- Two of these, side by side, couple a bought syringe's plunger to the sliding cross shaft of a toy lift. The plunger may not be drilled.
- Datum: centre of the 2 mm shaft, y to the rear, z up.
- On the shaft, a washer 5 mm across and 1 mm thick lies between the plates. A collar 5.2 mm across outside each plate clamps them flat against it.
- Thumb pad: a disc 10.5 mm across and 1.2 mm thick, its middle at y −9.4, z −1.5. From it a stem of crossed 1 mm ribs runs forward. The upright rib fits between the two plates; the level rib cuts across both.
- The base's top lies at z −7 and is 2 mm thick. A 6 mm wide slot in it can guide the pair. With the lift lowered, the slot's rear end is at y −2.7; with it raised, its front end is at y −20.8.
- The pad pulls forward with 5.9 N and pushes rearward with up to 27 N.
- 100,000 a year, used near water.

I hook the pad instead of fastening to it. Each plate has a 1.6 × 10.9 mm window for the pad, with 0.4 mm of play, and a 1.4 mm slit open to the front for the level rib. The pad pulls on the wood either side of that slit. A push lands on the solid wood behind the window, 7.5 mm of it up to the shaft's hole.

The plate is laser-cut from 2 mm plywood. With the 1 mm rib between them in front of the pad, and the washer as thick at the shaft, two make 5 mm, which runs in the 6 mm slot.

A keel reaches down to z −11, right through the base, and keeps the pair upright. It ends at y −3, so lowered it has 0.3 mm left to the slot's end and can catch a hard shove. Behind the keel, the heel passes 0.8 mm above the base. The front edge is at y −16, clear of the slot's front end when raised. The shaft's hole is 2.15 mm.

The model, in build123d:

```python
"""Clevis plate, drawn flat. The origin is the shaft's hole; x here is the brief's y, to the rear, and y here is its z, up."""

from math import cos, radians
from build123d import *

T = 2  # sheet thickness
PIVOT_HOLE = 2.15
FOOT_H = 9
SEAT_Y = 6.3  # the back of the slave's flange
RAIL_L, RAIL_H = 60, 14
RAIL_Y = 25
RAIL_NOSE = 4  # front end to the fixed pivot
LINK_PITCH = 52
LINK_ANGLE = 34  # from the horizontal, as it stands
SLAVE = dict(ml=3, tick=0.1, bore=8.9, outside=11, length=60, flange_w=22, flange_h=14, flange_end=5.5, reach=76, pad=10.5, grips=0, notch=0)
RIB_T = 1
PAD_T = 1.2
SLAVE_FILL = 11  # seal to the zero mark, as it stands
CLEVIS_FRONT, CLEVIS_TOP = 16, 7  # from the shaft
CLEVIS_REAR = 4
KEEL_REAR, KEEL_DEPTH = 3, 4  # the part that runs in the base's slot
CLEVIS_PLAY = 0.4  # round the thumb pad and the rib
HEEL_GAP = 0.8  # over the base
BASE_TOP = FOOT_H + T
PIVOT_Y = RAIL_Y - RAIL_L / 2 + RAIL_NOSE
PIVOT_Z = BASE_TOP + RAIL_H / 2
SPAN = LINK_PITCH * cos(radians(LINK_ANGLE))
SHAFT_Y = PIVOT_Y + SPAN
SLAVE_Z = BASE_TOP + SLAVE["outside"] / 2
SLAVE_ZERO_Y = SEAT_Y - SLAVE["length"]
PAD_Y = SLAVE_ZERO_Y + SLAVE_FILL + SLAVE["reach"] - PAD_T / 2

pad, axis = PAD_Y - SHAFT_Y, SLAVE_Z - PIVOT_Z
heel, keel = BASE_TOP + HEEL_GAP - PIVOT_Z, BASE_TOP - KEEL_DEPTH - PIVOT_Z
with BuildPart() as plate:
    with BuildSketch():
        Polygon((-CLEVIS_FRONT, keel), (-KEEL_REAR, keel), (-KEEL_REAR, heel), (CLEVIS_REAR, heel),
                (CLEVIS_REAR, CLEVIS_TOP), (-CLEVIS_FRONT, CLEVIS_TOP), align=None)
        Circle(PIVOT_HOLE / 2, mode=Mode.SUBTRACT)
        with Locations((pad, axis)):
            Rectangle(PAD_T + CLEVIS_PLAY, SLAVE["pad"] + CLEVIS_PLAY, mode=Mode.SUBTRACT)  # for the thumb pad
            Rectangle(CLEVIS_FRONT, RIB_T + CLEVIS_PLAY, align=(Align.MAX, Align.CENTER), mode=Mode.SUBTRACT)  # for the stem's rib
    extrude(amount=T / 2, both=True)

result = plate.part
```
